Background: outer cover of a refrigerated laboratory centrifuge, with mains parts inside. Datum: bench z = 0, centreline x = 0, y rearward.

- Meets the plinth at z 40: 380 mm wide, y -314 to 320.
- Its deck rests on steel at z 222, with M4 threads at (±80, 78) and (±80, -198). M6 hinge bolts pass at (±62, 102) and (±62, 123).
- Chamber mouth: 300 mm across at (0, -60). The lid covers y -246 to 128, its rim at z 227, with notches 40 mm wide up to z 230 at x ±115.
- Two lid strikers, 26 mm wide at x ±115, sweep y -246 to -239. Keep out 12 mm fingers and deck spills.
- A separate panel fills the front between x ±150.
- Behind the lid, a compressor reaches z 229. A condenser draws air through the left wall, y 162 to 284, z 52 to 220.
- Left: drip tray, 100 x 16 mm, y -60, z 44 upward. Right: inlet, 50 x 30 mm, at (y 95, z 90); screwdriver access at (y -240, z 147).
- Wiped with ethanol; 2,000 a year.

One large cover with many openings, at 2,000 a year, suits injection moulding. Mains parts inside call for a flame-retardant grade, so I take PC-ABS V0 with 3 mm walls and 1° of draft. Long inside corners get 1.5 mm radii.

The deck lies at z 225, so its 3 mm rest directly on the steel. Behind the lid the roof rises into a hood that clears the compressor.

The striker slots are 11.8 mm wide at the top: 1.4 mm clear of the sweep in front, yet too narrow for a 12 mm finger. A 4 mm kerb round each keeps deck spills out; its top, at z 229, stands in the lid's notch with 1 mm to spare.

Air passes through slots of 40 x 3 mm at 8 mm pitch, which leaves 5 mm webs. Three fields of 26 stand at the condenser, the top five slots of each above it, with further fields on the right and rear for the way out. The side and rear openings need slides in the mould, and a fourth slide shuts the front opening.

The part in CadQuery (millimetres):

```python
"""Housing."""

import cadquery as cq
import math

SIDES = (-1, 1)
WIDTH, FRONT, REAR, BOW_R, CORNER_R, REAR_R = 380, -314, 320, 2400, 38, 12
WALL = 3
DRAFT = math.tan(math.radians(1))
SEAM = 40
DECK = 225
BROW, HOOD = -249, 136
CREASE, EDGE_R = 152, 2
COVE_R, CREASE_R = WALL / 2, 10  # inside corners of the covers
ROOF = [(-321, 270, 267, 236), (-246, 276, 271, 245), (-60, 287, 277, 261), (135, 294, 281, 272), (321, 288, 279, 270)]  # y; z of crown, crease, side
VENT_L, VENT_W, VENT_PITCH = 40, 3, 8
SIDE_VENTS = [(260, 160, 26), (215, 160, 26), (170, 160, 26)]  # y and z of the middle, slots
LEFT_VENTS = [(125, 140, 15), (80, 140, 15), (-220, 136, 18)]
REAR_VENTS = [(x, 160, 20) for x in (20, 65, 110)]
BASE = 44
SLOPE = 60
PANEL = cq.Location((0, -306, 190), (SLOPE, 0, 0))
PANEL_FOOT = 149.5
PANEL_HALF = 147.5
PANEL_TOP = 82
PANEL_CROWN = 92
HINGE_SCREWS = [(s * 62, y) for s in SIDES for y in (102, 123)]
LOCK_Y = -240
LOCK_Z = 147
STRIKER_SLOT, KERB = (30, 11.8), 4  # too narrow for a 12 mm finger; a kerb keeps spills out
SLOT_Y = LOCK_Y - 1.5  # the strikers swing forward as they rise
HOOK_X = 115
AXIS_Y = -60
MOUTH_R = 150
TRAY = (102, 100, 16)
DECK_SCREWS = [(s * 80, AXIS_Y + t * 138) for s in SIDES for t in SIDES]
INLET_AT = cq.Vector(183, 95, 90)


def outline(*corners):
    """A face through corners (u, v) or (u, v, radius)."""
    s = cq.Sketch().face(cq.Wire.makePolygon([cq.Vector(c[0], c[1], 0) for c in corners], close=True))
    for u, v, r in (c for c in corners if len(c) == 3):
        s = s.reset().vertices(cq.selectors.NearestToPointSelector((u, v, 0))).fillet(r)
    return s.reset()


def rounded(width, height, radius):
    """A rectangle with round corners."""
    return cq.Sketch().rect(width, height).vertices().fillet(radius).reset()


def plan(inset):
    """The body seen from above: bowed front, round corners."""
    return (
        cq.Sketch()
        .push([(0, FRONT + BOW_R)])
        .circle(BOW_R - inset)
        .reset()
        .rect(WIDTH - 2 * inset, 2 * (REAR - inset), mode="i")
        .reset()
        .vertices("<Y")
        .fillet(CORNER_R - inset)
        .reset()
        .vertices(">Y")
        .fillet(REAR_R - inset)
        .reset()
    )


def walls(*levels):
    """The plan lofted through levels (z, inset)."""
    wires = [plan(inset).faces().val().outerWire().moved(cq.Location((0, 0, z))) for z, inset in levels]
    return cq.Workplane(obj=cq.Solid.makeLoft(wires, True))


def hull(inset):
    """The closed instrument: drafted walls under a crowned roof with bevelled shoulders."""
    half = WIDTH / 2 + 1
    ribs = []
    for y, crown, crease, side in ROOF:
        wire = (
            cq.Workplane("XY")
            .moveTo(-CREASE, crease - inset)
            .threePointArc((0, crown - inset), (CREASE, crease - inset))
            .lineTo(half, side - 1.3 * inset)
            .lineTo(half, 0)
            .lineTo(-half, 0)
            .lineTo(-half, side - 1.3 * inset)
            .close()
            .val()
        )
        rib = cq.Sketch().face(wire)
        if inset == WALL:
            rib = rib.vertices(">Y").fillet(CREASE_R).reset()
        across = cq.Location(cq.Plane.named("XZ", (0, y, 0)))
        ribs.append(rib.faces().val().outerWire().moved(across))
    roof = cq.Workplane(obj=cq.Solid.makeLoft(ribs))
    return roof.intersect(walls((SEAM - inset, inset * (1 - DRAFT)), (SEAM + 260, inset + 260 * DRAFT)))


def brink(e, y):
    """Whether the roof meets a wall that runs across at y in this edge."""
    middle = e.positionAt(0.5)
    return abs(middle.y - y) < 3 and middle.z > DECK + 15 and abs(e.tangentAt(0.5).x) > 0.5


def corners_above(shape, z):
    """The edges above z in which two faces meet at over 45 degrees."""
    faces = [(f, f.Edges()) for f in shape.Faces()]
    corners = []
    for e in shape.Edges():
        middle = e.positionAt(0.5)
        if e.Length() > 1 and middle.z > z:
            n = [f.normalAt(middle) for f, edges in faces if any(e.isSame(other) for other in edges)]
            if n[0].getAngle(n[-1]) > math.radians(45):
                corners.append(e)
    return corners


def body(inset):
    """The hull less the lid's bay and the scoop that the keypad lies in."""
    floor, lean = DECK - inset, 100 * 1.5 * DRAFT
    bay = outline(
        (BROW - inset, floor, 1.5 + inset),
        (HOOD + inset, floor, 1.5 + inset),
        (HOOD + inset + lean, floor + 100),
        (BROW - inset - lean, floor + 100),
    )
    p = hull(inset).cut(cq.Workplane("YZ", origin=(-WIDTH, 0, 0)).placeSketch(bay).extrude(2 * WIDTH))
    p = p.edges().filter(lambda e: brink(e, HOOD + inset)).fillet(5 - inset).clean()

    cheek = [(155 + inset / 2, -inset, 10 + inset), (185 + inset, 70)]
    scoop = outline(*cheek, *[(-c[0], *c[1:]) for c in reversed(cheek)])
    across = cq.Plane(PANEL * cq.Location((0, 112, 0), (90, 0, 0)))
    p = p.cut(cq.Workplane(across).placeSketch(scoop).extrude(2 * 112))

    if inset < 1:
        p = (
            p.edges()
            .filter(lambda e: e.positionAt(0.5).y < BROW - 3 and e.positionAt(0.5).z > 170)
            .fillet(EDGE_R - inset)
            .clean()
        )
    if inset == WALL:
        coves = [
            e
            for e in corners_above(p.val(), SEAM)
            if e.positionAt(0.5).y > BROW - 5 or e.positionAt(0.5).z < DECK + 10
        ]
        p = p.newObject(coves).fillet(COVE_R).clean()
    return p


def panel_room(gap):
    """What the front panel takes of the body, between the two seams."""
    room = (
        cq.Workplane(cq.Plane(PANEL * cq.Location((0, 0, -100))))
        .moveTo(-CREASE, PANEL_TOP + gap)
        .threePointArc((0, PANEL_CROWN + gap), (CREASE, PANEL_TOP + gap))
        .lineTo(CREASE, -200)
        .lineTo(-CREASE, -200)
        .close()
        .extrude(2 * 100)
    )
    seams = (
        cq.Workplane("XZ", origin=(0, BROW - 6, 0))
        .polyline([
            (-PANEL_FOOT - gap, SEAM),
            (PANEL_FOOT + gap, SEAM),
            (PANEL_HALF + gap - 0.3, 280),
            (0.3 - PANEL_HALF - gap, 280),
        ])
        .close()
        .extrude(80)
    )
    return room.intersect(seams)


def slots(fields):
    return [(u, v + (i - (count - 1) / 2) * VENT_PITCH) for u, v, count in fields for i in range(count)]


def make_housing():
    p = body(0).cut(body(WALL)).cut(panel_room(0.4))

    # the strikers' slots
    def striker_slots(rim, depth, taper):
        return (
            cq.Workplane("XY", origin=(0, 0, DECK + KERB))
            .pushPoints([(s * HOOK_X, SLOT_Y) for s in SIDES])
            .placeSketch(rounded(STRIKER_SLOT[0] + 2 * rim, STRIKER_SLOT[1] + 2.4 * rim, 2))
            .extrude(-depth, taper=taper)
        )

    p = p.union(striker_slots(WALL, KERB + 1, -1))
    p = p.cut(striker_slots(0, KERB + WALL + 1, 0.6))

    # openings of the deck
    deck = (
        cq.Workplane("XY", origin=(0, 0, DECK - 8))
        .pushPoints([(0, AXIS_Y)])
        .circle(MOUTH_R)
        .pushPoints(DECK_SCREWS)
        .circle(2.5)
        .pushPoints(HINGE_SCREWS)
        .circle(3.5)
        .extrude(9)
    )
    left = (
        cq.Workplane("YZ", origin=(-WIDTH / 2 - 1, 0, 0))
        .pushPoints(slots(SIDE_VENTS + LEFT_VENTS))
        .rect(VENT_L, VENT_W)
        .pushPoints([(AXIS_Y, BASE)])
        .rect(TRAY[1] + 1, 2 * TRAY[2] + 2)
        .extrude(9)
    )
    # outlet, mains window and release hole
    right = (
        cq.Workplane("YZ", origin=(WIDTH / 2 - 8, 0, 0))
        .pushPoints(slots(SIDE_VENTS))
        .rect(VENT_L, VENT_W)
        .pushPoints([(LOCK_Y, LOCK_Z)])
        .circle(4)
        .extrude(9)
    )
    window = (
        cq.Workplane("YZ", origin=(WIDTH / 2 - 8, 0, 0))
        .pushPoints([(INLET_AT.y, INLET_AT.z)])
        .placeSketch(rounded(52, 32, 2))
        .extrude(9)
    )
    rear = (
        cq.Workplane("XZ", origin=(0, REAR + 1, 0))
        .pushPoints(slots(REAR_VENTS))
        .rect(VENT_L, VENT_W)
        .extrude(9)
    )
    for openings in (deck, left, right, window, rear):
        p = p.cut(openings, clean=False)
    return p


result = make_housing()
```
